- Barrel and mounting block of a short air cylinder. 3,000 a year.
- Datum: the face of the front cover that its circlip bears on, measured rearwards.
- Covers: 51.9 mm rims at 0 to 4 and 31 to 35; 46 mm spigots reach inwards to 8.5 and 27.5. Each rim has an O-ring for a 52 mm seat and is held by a 52 x 2 circlip (groove 55 x 2.2).
- Piston: seal and guide band for a 50 mm bore, sweeping 11.7 to 25.1. It enters from the front with its seal 51.2 mm across.
- Machine: four holes on a 48 mm square, for M6 screws right through with sunk heads, or M8 from either end.
- Two G1/4 fittings on one side, studs up to 9 mm, each feeding the space round one spigot.
- 4 mm round switches may be added later.
- 10 bar; up to 2.1 kN on each cover, 5.8 kN in impacts.
- Room: 50 mm between end faces, 70 x 80 mm across. Keep it light.

An extruded 6063-T6 profile gives the outline, the 4.1 mm switch slots and the port ridge at once, and 3,000 a year carries the die. The 62 mm width is the 48 mm hole square plus 11 mm counterbores and 1.5 mm walls.

The ports need 13.5 mm of depth and 1 mm of floor over the 52 mm seat, so only a ridge is raised, by 9.5 mm. Outside each cover come the 2 mm circlip and a 2 mm lip, which makes the body 43 mm long. Under 5.8 kN the lip sees 17 MPa of shear.

Both ends are open, so the bore can be honed through, then hard anodised. At the front it is relieved to 51.4 mm past the 3 mm air hole and closes to 50 mm at 20 degrees, so the 51.2 mm seal isn't cut on the way in. The circlip grooves leave 0.7 mm to the switch grooves, without pressure, and 0.9 mm to the ports, under 10 bar.

The part in build123d (millimetres):

```python
"""Body. Extruded barrel; the front face is at z = 0 and Z points to the rear, so the brief's datum lies at z = 4."""

from math import radians, tan
from build123d import *

BORE = 50
EDGE = 0.3  # broken edges of the turned pieces
WIDTH = 62
CORNER = 4
RIDGE_HEIGHT = 9.5
RIDGE_WIDTH = 20
RIDGE_FLANK = 30
SECTION_RADIUS = 0.4
SLOT_WIDTH = 4.1  # two radial slots for 4 mm cylinder switches
SLOT_ANGLE = 27.5
SLOT_FLOOR = 30
RIB_WIDTH = 2  # twin switch grooves in both sides and the underside
GROOVE_DEPTH = 2.8
GROOVE_MOUTH = 16.5
GROOVE_SPAN = 19
GROOVE_LIP = 1
GROOVE_HEEL = 1
LENGTH = 43
END_CHAMFER = 0.4
SEAT_D = 52
SEAT_DEPTH = 8.2  # a cover's rim stops here while its circlip is fitted
SEAT_CHAMFER = 0.4
SEAT_LEAD, SEAT_LEAD_ANGLE = 0.6, 30  # takes the O-ring past the circlip groove
BORE_RELIEF_D, BORE_RELIEF_END = 51.4, 12.7  # the piston seal, 51.2 on its piston, passes the front feed hole untouched
BORE_LEAD_ANGLE = 20  # takes guide band and seal from the relief into the bore
CLIP_GROOVE_D, CLIP_GROOVE_WIDTH = 55, 2.2  # GB 893.1 groove for a 52 bore
LIP = 2  # body face to circlip groove
HOLE_SQUARE = 48  # SDA 50 mounting pattern
COUNTERBORE_D = 11  # takes an ISO 4762 M6 head
COUNTERBORE_DEPTH = 8.5
COUNTERBORE_CHAMFER = 0.3
MOUNT_THREAD_D = 8
MOUNT_THREAD_DEPTH = 12
MOUNT_DRILL = 6.8  # M8 core, clears an M6 screw
PORT_FROM_END = 11
PORT_D = 13.157
PORT_DRILL = 11.8
PORT_THREAD_DEPTH = 11.4  # 9.4 of full thread for a fitting's stud of up to 9, then the 1.5 pitches of a form E tap's lead
PORT_DRILL_DEPTH = 13.5  # flat floor, 1 above the cover seat
PORT_MOUTH = 14
FEED_D = 3  # from each port into its chamber
COVER_D = 51.9  # 0.1 play in the seat
RIDGE_TOP = WIDTH / 2 + RIDGE_HEIGHT
PORTS = (PORT_FROM_END, LENGTH - PORT_FROM_END)
CLIP_GROOVE_END = LIP + CLIP_GROOVE_WIDTH
SEAT_LEAD_D = SEAT_D + 2 * SEAT_LEAD * tan(radians(SEAT_LEAD_ANGLE))
SHOULDER_START = SEAT_DEPTH - EDGE - (SEAT_D - COVER_D) / 2
SHOULDER_END = SHOULDER_START + (SEAT_D - BORE_RELIEF_D) / 2
BORE_START = BORE_RELIEF_END + (BORE_RELIEF_D - BORE) / 2 / tan(radians(BORE_LEAD_ANGLE))


def body_outline():
    """Corners of the section without its grooves, anticlockwise; the ridge points to +Y."""
    half, short = WIDTH / 2, WIDTH / 2 - CORNER
    foot = RIDGE_WIDTH / 2 + RIDGE_HEIGHT * tan(radians(RIDGE_FLANK))
    right = [(short, -half), (half, -short), (half, short), (short, half), (foot, half), (RIDGE_WIDTH / 2, RIDGE_TOP)]
    return right + [(-x, y) for x, y in reversed(right)]


def body_section():
    """The outside of the extrusion, with its switch grooves and slots."""
    half, floor = WIDTH / 2, WIDTH / 2 - GROOVE_DEPTH
    with BuildSketch() as twin_groove:
        Polygon((floor, RIB_WIDTH / 2), (half, RIB_WIDTH / 2), (half, GROOVE_MOUTH / 2), (half - GROOVE_LIP, GROOVE_MOUTH / 2),
                (floor + GROOVE_HEEL, GROOVE_SPAN / 2), (floor, GROOVE_SPAN / 2), align=None)
        mirror(about=Plane.XZ)
    with BuildSketch() as section:
        Polygon(*body_outline(), align=None)
        with PolarLocations(0, 3, start_angle=180, angular_range=270):
            add(twin_groove.sketch, mode=Mode.SUBTRACT)
        with PolarLocations(SLOT_FLOOR, 2, start_angle=90 - SLOT_ANGLE, angular_range=2 * SLOT_ANGLE, endpoint=True):
            Rectangle(RIDGE_HEIGHT, SLOT_WIDTH, align=(Align.MIN, Align.CENTER), mode=Mode.SUBTRACT)
        fillet(section.vertices(), SECTION_RADIUS)
    return section.sketch


section = body_section()
with BuildPart() as body:
    with BuildSketch():
        Polygon(*body_outline(), align=None)
    extrude(amount=LENGTH)
    chamfer(body.edges().filter_by(Plane.XY), END_CHAMFER)
    extrude(section, amount=LENGTH, mode=Mode.INTERSECT)
    # Bore, with a cover seat and a circlip groove at each end, and the piston's lead-in at the front
    with BuildSketch(Plane.XZ):
        seat = [(SEAT_D / 2 + SEAT_CHAMFER, 0), (SEAT_D / 2, SEAT_CHAMFER), (SEAT_D / 2, LIP), (CLIP_GROOVE_D / 2, LIP),
                (CLIP_GROOVE_D / 2, CLIP_GROOVE_END), (SEAT_LEAD_D / 2, CLIP_GROOVE_END), (SEAT_D / 2, CLIP_GROOVE_END + SEAT_LEAD)]
        front = seat + [(SEAT_D / 2, SHOULDER_START), (BORE_RELIEF_D / 2, SHOULDER_END), (BORE_RELIEF_D / 2, BORE_RELIEF_END), (BORE / 2, BORE_START)]
        rear = seat + [(SEAT_D / 2, SEAT_DEPTH), (BORE / 2 + EDGE, SEAT_DEPTH), (BORE / 2, SEAT_DEPTH + EDGE)]
        Polygon((0, 0), *front, *[(r, LENGTH - z) for r, z in reversed(rear)], (0, LENGTH), align=None)
    revolve(axis=Axis.Z, mode=Mode.SUBTRACT)
    # Mounting holes, counterbored and tapped from both ends
    with Locations(Plane.XY.reverse(), Plane.XY.offset(LENGTH)), GridLocations(HOLE_SQUARE, HOLE_SQUARE, 2, 2):
        CounterSinkHole(COUNTERBORE_D / 2, COUNTERBORE_D / 2 + COUNTERBORE_CHAMFER, COUNTERBORE_DEPTH, 90)
        Hole(MOUNT_THREAD_D / 2, COUNTERBORE_DEPTH + MOUNT_THREAD_DEPTH)
        Hole(MOUNT_DRILL / 2, LENGTH / 2)
    # Ports in the ridge, each with its feed hole
    with Locations(*[Plane((0, RIDGE_TOP, z), z_dir=(0, 1, 0)) for z in PORTS]):
        CounterSinkHole(PORT_D / 2, PORT_MOUTH / 2, PORT_THREAD_DEPTH, 90)
        Hole(PORT_DRILL / 2, PORT_DRILL_DEPTH)
        Hole(FEED_D / 2, RIDGE_TOP - BORE / 2 + 1)

result = body.part
```
